- Cylinder of a single-acting ram, 200 bar at most, which is 100 kN.
- Datum: the foot end. A cap closes it with a spigot 79.8 mm in diameter and 3 mm long.
- The piston is 56 mm long and seals on an 80 mm bore. It starts about 6 mm above the spigot and travels 354 mm, until it meets the gland.
- The gland has a 79.9 mm pilot 12 mm long, then an M85 x 2 thread. Its flange seats on the barrel's end, 34 mm from the gland's inner end.
- The gland side is dry. At the end of travel the gland takes the full 100 kN.
- The seal must pass the thread undamaged. Its lip is 81.6 mm across when free.
- 24 a year.

Spigot, clearance, piston, travel and gland add up to 453 mm, which sets the length. I use S355 cylinder tube, 95 mm outside, because it can be welded to the cap. The 7.5 mm wall carries 20 MPa x 40 / 7.5 = 107 MPa.

At the mouth the tube is turned out for the M85 x 2 thread, with a relief groove 4 mm wide and 85.5 mm across behind it. Only 4.75 mm of wall is left there, but that part is dry. When the piston stops on the gland it carries 100 kN / 1,347 mm² = 74 MPa.

Below the groove a cone runs from 82.9 to 80 mm over 4 mm. It leads seal and pilot into the bore. The thread's core, also 82.9 mm, is 1.3 mm wider than the seal's free lip, so the seal passes it.

The foot has a 5 mm bevel for the cap's weld. The bore is honed for the seal.

CAD program (FreeCAD, mm):

```python
"""Ram barrel."""

import FreeCAD as App
import Part
from FreeCAD import Vector

BORE = 80
BARREL_D = 95
BARREL_L = 453
WELD_BEVEL = 5
GLAND_D, GLAND_PITCH, GLAND_L, GLAND_FLANGE, GLAND_PILOT = 85, 2, 40, 6, 12  # screwed in, M85 x 2: it stops the piston at full pressure


def turned(profile):
    """A round piece from its half section: (diameter, z) points."""
    points = [Vector(d / 2, 0, z) for d, z in profile]
    section = Part.Face(Part.makePolygon(points + points[:1]))
    return section.revolve(Vector(0, 0, 0), Vector(0, 0, 1), 360)


GLAND_Z = BARREL_L + GLAND_FLANGE - GLAND_L
BARREL_CORE = GLAND_D - 1.05 * GLAND_PITCH  # of the thread; it passes the piston's seal
BARREL_RELIEF_Z = GLAND_Z + GLAND_PILOT - 2 * GLAND_PITCH
BARREL_RELIEF_TOP = BARREL_RELIEF_Z + 2 * GLAND_PITCH
BARREL_RELIEF = [(GLAND_D + 0.5, BARREL_RELIEF_TOP), (GLAND_D + 0.5, BARREL_RELIEF_Z)]
BARREL_MOUTH = [(GLAND_D + 1, BARREL_L), (GLAND_D, BARREL_L - 0.5), (GLAND_D, BARREL_RELIEF_TOP)]
BARREL_CONE = [(BARREL_CORE, BARREL_RELIEF_Z), (BORE, BARREL_RELIEF_Z - 4)]  # leads the seal and the gland's pilot into the bore
BARREL_FOOT = [(BARREL_D - 2 * WELD_BEVEL, 0), (BARREL_D, WELD_BEVEL)]

barrel = turned([(BORE, 0), *BARREL_FOOT, (BARREL_D, BARREL_L), *BARREL_MOUTH, *BARREL_RELIEF, *BARREL_CONE])

result = barrel
Part.show(result)
```
